A robot torch's neck is a copper tube, 12 mm outside and 9 mm inside, carrying 250 A at 60 % duty, and it needs an end into which the gas diffuser can be screwed again and again. Measured from the tube's cut end, the new end face must stand 20 mm ahead; the diffuser has an M10 × 1 thread on a shank 12 mm long and seats with a shoulder on that face. Gas and a 3.9 mm wire liner pass through the middle, an insulating sleeve of 12 mm bore must slide over the finished neck, and the annual need is 1,000.

The tube's 9 mm bore could be tapped M10 × 1 directly, but a thread in soft copper would strip after a few changes. A separate brass head holds the thread better and brazes readily to copper.

An 8.9 mm spigot goes 10 mm into the tube, which gives about 280 mm² of brazed joint for current and tightening torque. A step butts on the tube's end and sets the 20 mm.

The outside can't exceed 12 mm, because the sleeve has to pass. That leaves 1 mm of wall over the thread: 35 mm², or about 7 A/mm² at 250 A. Some current also crosses at the end face, where the diffuser's shoulder seats.

The thread is 14 mm deep with a 2.5 mm run-out behind it, so the 12 mm shank never bottoms before its shoulder seats. The 6.5 mm bore beyond leaves 21 mm² round the liner for gas. It is turned from bar and tapped.

The model, in build123d:

```python
"""Neck head. z = 0 is the end face on which the diffuser seats, z points toward the diffuser, and the tube's cut end lies at z = -20."""

import math
from collections import namedtuple
from build123d import *

WAYS = {"+X": ((1, 0, 0), (0, 1, 0)), "-X": ((-1, 0, 0), (0, 1, 0)), "+Y": ((0, 1, 0), (1, 0, 0)),
        "-Y": ((0, -1, 0), (1, 0, 0)), "+Z": ((0, 0, 1), (1, 0, 0)), "-Z": ((0, 0, -1), (1, 0, 0))}
RUN = 0.1
Turned = namedtuple("Turned", "outer inner edge", defaults=(None, 0.3))  # outlines as (radius, z), and the chamfer of the edges


def facing(way, x=0, y=0, z=0):
    """A frame at a point, with its z along the way named."""
    return Location(Plane((x, y, z), x_dir=WAYS[way][1], z_dir=WAYS[way][0]))


def stepped(z, *runs):
    """An outline from z on: (d, up to z) for a cylinder, (d0, d1, up to z) for a cone."""
    points = []
    for run in runs:
        points += [p for p in ((run[0] / 2, z), (run[-2] / 2, run[-1])) if p not in points[-1:]]
        z = run[-1]
    return points


HERE = Location()
NECK_END = 38
NECK_HEAD_LENGTH = 20  # a threaded head is brazed into the copper tube, and takes the diffuser
Layer = namedtuple("Layer", "d wall start end")  # z of its start, and its straight after the bend
NECK_TUBE = Layer(12, 1.5, 164, NECK_END - NECK_HEAD_LENGTH)
NECK_HEAD = Turned(stepped(-30, (9 - RUN, -NECK_HEAD_LENGTH), (NECK_TUBE.d, 0)), stepped(-30, (6.5, -16.5), (9, 0)), 0.15)
NECK_THREAD = (10, 1, 14)


def rounded_path(corners):
    """A closed outline as segments: (start, end) for a line, (start, middle, end, centre) for a corner's arc."""
    turns = []
    for before, here, after in zip([corners[-1], *corners], corners, [*corners[1:], corners[0]]):
        p = Vector(*here[:2])
        if len(here) == 2:
            turns.append((p, p, p, None))
            continue
        u, v = (Vector(*before[:2]) - p).normalized(), (Vector(*after[:2]) - p).normalized()
        half, inward = math.acos(u.dot(v)) / 2, (u + v).normalized()
        centre = p + inward * (here[2] / math.sin(half))
        turns.append((p + u * (here[2] / math.tan(half)), centre - inward * here[2], p + v * (here[2] / math.tan(half)), centre))
    path = []
    for turn, following in zip(turns, [*turns[1:], turns[0]]):
        if turn[3] is not None:
            path.append(turn)
        if (following[0] - turn[2]).length > 1e-6:
            path.append((turn[2], following[0]))
    return path


def outline(shape, at=HERE):
    """A sketch of a circle (x, y, d), or of corners (x, y[, radius])."""
    if isinstance(shape, tuple):
        face = Face(Wire.make_circle(shape[2] / 2, Plane(shape[:2], x_dir=(1, 0, 0))))
    else:
        face = Face(Wire([Edge.make_line(*s) if len(s) == 2 else Edge.make_three_point_arc(*s[:3]) for s in rounded_path(shape)]))
    return (face if face.normal_at().Z > 0 else -face).moved(at)


def pad(shape, z0, z1, at=HERE, mode=Mode.ADD, taper=0):
    """Extrudes an outline from z0 to z1."""
    extrude(outline(shape, at * Pos(0, 0, z0)), z1 - z0, taper=taper, mode=mode)


def half_section(piece):
    """The closed half section of a turned piece, with its square outside edges broken."""
    inner = piece.inner or [(0, piece.outer[0][1]), (0, piece.outer[-1][1])]
    ring, points = [Vector(*p) for p in (*piece.outer, *inner[::-1])], []
    for before, p, after in zip([ring[-1], *ring], ring, [*ring[1:], ring[0]]):
        u, v = p - before, after - p
        square = u.normalized().cross(v.normalized()).Z > 0.999
        if piece.edge and p.X > 0 and square and min(u.length, v.length) > 2.2 * piece.edge:
            points += [p - u.normalized() * piece.edge, p + v.normalized() * piece.edge]
        else:
            points.append(p)
    return [(round(p.X, 4), round(p.Y, 4)) for p in points]


def turn(profile, at=HERE, mode=Mode.ADD):
    """Revolves a turned piece's section, or corners (radius, z[, fillet]), about z."""
    corners = half_section(profile) if isinstance(profile, Turned) else profile
    revolve(outline(corners, at * facing("-Y")), Axis(at), mode=mode)


with BuildPart() as head:
    turn(NECK_HEAD)
    pad((0, 0, NECK_THREAD[0]), -NECK_THREAD[2], 0, mode=Mode.SUBTRACT)

result = head.part
```
